This is the last resort when a robot's shoulder axis runs away. It stands in a blind 50 mm H7 socket, 85 mm deep, in the cast lower arm. Measured from the arm's face, it is bare for 40 mm and then carries a urethane sleeve from 40 to 84 mm. The sleeve is 49 mm in the bore before fitting and 70 mm outside. A cast horn meets the sleeve squarely along its length.

A loaded overrun brings 3.5 kJ. Arm and horn must survive, and they bear 175 kN at the sleeve. The part may be ruined, but it may not bend more than 30°, or the sleeve slips past the horn. A fitter must then be able to get the remains out from the front and put in a new one. Indoor use with some coolant mist; 2,000 a year.

The post has to be the weakest link, so it should yield early and bend far without cracking. That calls for mild S355, not a strong steel.

S355 this thick is sure of 335 MPa, so the post yields fully at 50³/6 x 335 = 7.0 kN m. The load acts 62 mm from the arm's face, so bending begins in earnest near 113 kN, which leaves room for the steel to harden before 175 kN. Absorbing 3.5 kJ takes 3,500 / 7,000 = 0.50 rad, or 29°. A steel that yields at 900 MPa would push with about 300 kN and break the casting.

The shape is a plain turned bar 169 mm long, with both ends chamfered. At 50.04 mm it presses into the socket and stretches the sleeve tight. The buried 85 mm stays nearly straight, so the remains can be drawn, but not by the M12 thread, 18 mm long, in the outer end, which is only for handling. After a full overrun that end leans 29° and stands 40 mm off the socket's axis. The tightest fit, 40 µm, also holds with nearly 90 kN (55 N/mm² on 13,400 mm² at a friction of 0.12), and an M12 screw of class 12.9 bears only 82 kN. So the fitter saws the post off close to the arm's face, drills and taps the stub M20, 40 mm deep, on the socket's axis, and draws it with a hydraulic puller that stands on the arm. An M20 screw of class 8.8 bears 147 kN. It is blackened against rust.

The part in CadQuery (millimetres):

```python
"""J2 stop post."""

import math
import cadquery as cq

PITCH = 1.75
LEAD_IN = 0.5
TIGHT = 0.02

d, socket, bare, sleeve = 50, 85, 40, 44  # diameter; lengths in the arm, bare, and under the sleeve
top = bare + sleeve

post = (
    cq.Workplane("XY", origin=(0, 0, -socket))
    .circle(d / 2 + TIGHT)
    .extrude(socket + top)
    .faces("<Z or >Z")
    .edges()
    .chamfer(LEAD_IN)
)

# for handling; a bent post is sawn off, and its stub is tapped afresh and drawn
size, tapped = 12, 18  # tapped: length of thread
depth = tapped + 3 * PITCH
core = (size - PITCH) / 2
hole = (
    cq.Workplane("XZ", origin=(0, 0, top))
    .polyline([
        (0, 0),
        (size / 2, 0),
        (size / 2, -tapped),
        (core, -tapped),
        (core, -depth),
        (0, -depth - core * math.tan(math.radians(20))),
    ])
    .close()
    .revolve(360, (0, 0, 0), (0, 1, 0))
)

result = post.cut(hole)
```
